Background: a mower's track unit is built on a round 55 mm beam and unbolts from the chassis as a whole. This part is welded along the top of the beam and takes the bolts.

- The beam's axis is the datum; the ground lies 144 mm below it.
- The chassis bracket has a flat upright flange 258 mm long, whose inboard face is 4 mm inboard of the datum. The part sits against that face. The flange is flat from 30 to 55 mm above the datum; there the bracket bends inboard, over the part.
- Four M10 bolts, 42 mm above the datum, at 50 and 110 mm on each side of the flange's middle.
- On a 45° cross slope the lower track may take the whole side thrust, 2.88 kN at the ground. Count on no other support.
- Room for nuts and spanner on the inboard side.
- 600 a year; mud, stones, vibration.

Side thrust sets the thickness. At the bolt row its lever is 144 + 42 = 186 mm, so the moment is 536 N m. Less the four 11 mm holes, 220 mm of the plate's length carries it. At 8 mm thick that is 228 MPa; at 6 mm it would be 406 MPa, more than S355 can bear.

The plate is a plain rectangle, 264 mm long, so it covers the flange with 3 mm over at each end. Its foot meets the tube 26 mm above the axis, slightly to the inboard side, and its top edge is 12 mm above the holes' centres. Between a hole and the tube there are about 10 mm, enough for the nut and the weld on the inboard side.

On the outboard side the flange's lower edge leaves only 2.5 mm above the tube, too little for a sound fillet, and side thrust pulls the joint open on just that side. So the foot's outboard edge has a bevel of 4 mm at 45°, which is filled to its root and ground flush with the plate's face so that the flange still seats. The plate stands on the tube at the bevel's root, with no gap there. At the foot the moment is 2.88 kN × 170 mm = 490 N m. With 6 mm from the middle of this weld to the inboard one, that is a pull of 82 kN on 260 × 4 mm, or 79 MPa, far less than the plate itself bears. Both ends of the plate are alike, so one kind serves both tracks, turned so that the bevel is outboard.

It needs no bend, and no machining but that bevel: outline and holes are laser-cut together, and it is coated with the beam.

The part in CadQuery (millimetres):

```python
"""Beam web. x = 0 is the flange's middle and z = 0 the height of the beam's axis; y = 0 is the middle of the plate's thickness, 8 mm inboard of that axis, and +y is outboard."""

import math
import cadquery as cq

CLEAR = {3: 3.4, 4: 4.5, 5: 5.5, 6: 6.6, 8: 9, 10: 11, 12: 13.5, 16: 17.5}  # clearance holes, ISO 273
TRACK_Y = 530
BEAM_D = 55
BRACKET_L = 258
BRACKET_BOLTS = (-110, -50, 50, 110)
LOW_BOLT_V = 42
WEB_T = 8
WEB_Y = TRACK_Y - 8
WEB_BEVEL = 4  # at 45 degrees, for the outboard weld, which is ground flush

foot = math.sqrt((BEAM_D / 2) ** 2 - (TRACK_Y - WEB_Y - WEB_T / 2 + WEB_BEVEL) ** 2)  # the bevel's root rests on the tube

web = (
    cq.Workplane("XY", origin=(0, 0, foot))
    .box(BRACKET_L + 6, WEB_T, LOW_BOLT_V + 12 - foot, centered=(True, True, False))
    .edges("|Y")
    .fillet(2)
    .copyWorkplane(cq.Workplane("XZ", origin=(0, -WEB_T / 2, 0)))
    .pushPoints([(u, LOW_BOLT_V) for u in BRACKET_BOLTS])
    .hole(CLEAR[10])
)

bevel = (
    cq.Workplane("YZ")
    .polyline([
        (WEB_T / 2 - WEB_BEVEL - 1, foot - 1),
        (WEB_T / 2 + 1, foot - 1),
        (WEB_T / 2 + 1, foot + WEB_BEVEL + 1),
    ])
    .close()
    .extrude(BRACKET_L / 2 + 5, both=True)
)

result = web.cut(bevel)
```
